Hall cabinet without handles: fingers enter a slot between the doors and the drawer fronts above. A rail must close the view behind that slot. Datum: y = 0 is the rail's front face, z = 0 the underside of the drawer deck, x = 0 the cabinet's middle.

1. Side walls at x = -580 and +580.
2. The deck, 18 thick, has its front edge at y = 18. It bears 265 N at x = 0.
3. A divider supports deck and rail from below at x = 193.
4. Doors and drawer fronts have their rear faces at y = -4. Door tops are at z = 24, the fronts' lower edges at z = 57. Both edges are bevelled behind, 13 mm at 45 degrees, as finger grips. Fingers must still reach behind the fronts.
5. Drawer boxes pass overhead at z = 76.
6. Door pads, 8 across, strike the front face at z = 5.5.
7. No fixing may show from the front.

Yearly need: 2,000.

Height is the main choice. At 58 mm the rail ends 1 mm above the drawer fronts' lower edges, enough to close the straight view, while fingertips can still pass over it, through the 11 mm between its front edge and the fronts' bevels. The drawer boxes clear it by 18 mm.

It also works as a beam. On edge, 18 x 58 mm gives 18 x 58³/12 = 293,000 mm⁴, more than a flat 18 mm deck of ordinary cabinet depth, so it stiffens the deck's front edge under the 265 N.

I use 18 mm melamine-faced MDF. Three 8 mm dowels enter the rear face at z = 9, the middle of the deck's edge, and two enter each end. All are hidden, and the side walls trap the rail once they are closed. The face holes are 10 deep, which leaves 8 mm in front.

Fingers touch the upper edge through the slot, and the lower edge shows when a door is open, so both get a 1 mm ABS band. The rail is routed rear face up and its ends are bored in a jig.

The model, in CadQuery:

```python
"""Rail."""

import cadquery as cq

WIDTH = 1200
T = 18
BAND = 1  # thickness of the ABS edge band
OVERHANG = 2  # of top and bottom past the sides
RAIL_H = 58  # it ends just behind the drawer fronts, so that the fingers reach over it
INNER = WIDTH / 2 - OVERHANG - T
RAIL_DOWEL_X, RAIL_DOWEL_Z = (-400, 0, 400), (13, 45)
DOWEL_D = 8
DOWEL_L = 30
DOWEL_IN_FACE = 10
SIDES = (-1, 1)

# A blank, cut short where it is banded
rail = cq.Workplane("XY", origin=(0, 0, BAND)).box(
    2 * INNER, T, RAIL_H - 2 * BAND, centered=(True, False, False)
)

face_dowels = (
    cq.Workplane("XZ", origin=(0, T, 0))
    .pushPoints([(x, T / 2) for x in RAIL_DOWEL_X])
    .circle(DOWEL_D / 2)
    .extrude(DOWEL_IN_FACE)
)
rail = rail.cut(face_dowels)

for s in SIDES:
    edge_dowels = (
        cq.Workplane("YZ", origin=(s * INNER, 0, 0))
        .pushPoints([(T / 2, z) for z in RAIL_DOWEL_Z])
        .circle(DOWEL_D / 2)
        .extrude(-s * (DOWEL_L - DOWEL_IN_FACE + 2))
    )
    rail = rail.cut(edge_dowels)

result = rail
```
